When a beach robot is stuck it has to be winched out, and for transport it is slung and lashed. Each of its two frame rails needs a point for this at both ends.

- The rail is square steel tube, 40 x 40 with a 3 mm wall, open at its end. The finished frame is hot-dip galvanised, so zinc must still run in and out of that opening.
- A shackle pin of up to 20 mm must pass crosswise, with its centre 26 mm beyond the tube's end.
- Straight pull: 4.5 kN on one point.
- Upward pull when slung: 2.2 kN on one point.
- Salt water and sand.
- 240 a year.

A cap over the tube would shut out the zinc, so the eye is a single upright plate in the tube's mouth. At 8 mm thick it leaves 13 mm open on each side.

I laser cut it from S235, which welds to the rail and is galvanised and coated with the frame. A tongue 30 long and 32.5 high slides into the 34 mm opening and sets the height to within 0.75 mm before welding. At 33.8 mm it would not enter every rail: a tube to EN 10219 may be 0.5 mm small outside and 0.3 mm thick in each wall, which leaves 32.9 mm. The rail's inner weld bead must lie in a side wall, clear of the tongue. Outside, the plate runs into a 19 mm radius round a 22 mm hole.

Beside the hole, 2 x 8 x 8 = 128 mm² carries the straight pull at 35 MPa. Slung, 2.2 kN acts 26 mm from the tube's mouth; on a section 8 x 32.5 that gives 41 MPa. Both are far below the steel's 235 MPa. The cut edges are tumbled, which takes off the burr but leaves them sharp enough to cut a loaded textile sling or strap: these go on a shackle, never through the hole.

CAD program (OpenSCAD, mm):

```openscad
// Tow eye. Stands in the mouth of a rail, for towing, slinging and lashing.
// Drawn lying flat: x points out of the rail from the tube's end, y is up on the robot, z runs through the plate.

$fn = 96;
eps = 0.01;

tube = 40;
tube_wall = 3;

tongue = 30;  // length in the rail
reach = 26;   // reach beyond it
radius = 19;
hole = 22;
tow_eye_t = 8;

half = tube / 2 - tube_wall - 0.75;  // the tube's tolerances may leave only 32.9 inside

module eye_profile() {
    difference() {
        union() {
            translate([-tongue, -half])
                square([tongue + eps, 2 * half]);
            hull() {
                polygon([[0, half], [0, -half], [reach, 0]]);
                translate([reach, 0])
                    circle(r = radius);
            }
        }
        translate([reach, 0])
            circle(d = hole);
    }
}

linear_extrude(height = tow_eye_t)
    eye_profile();
```
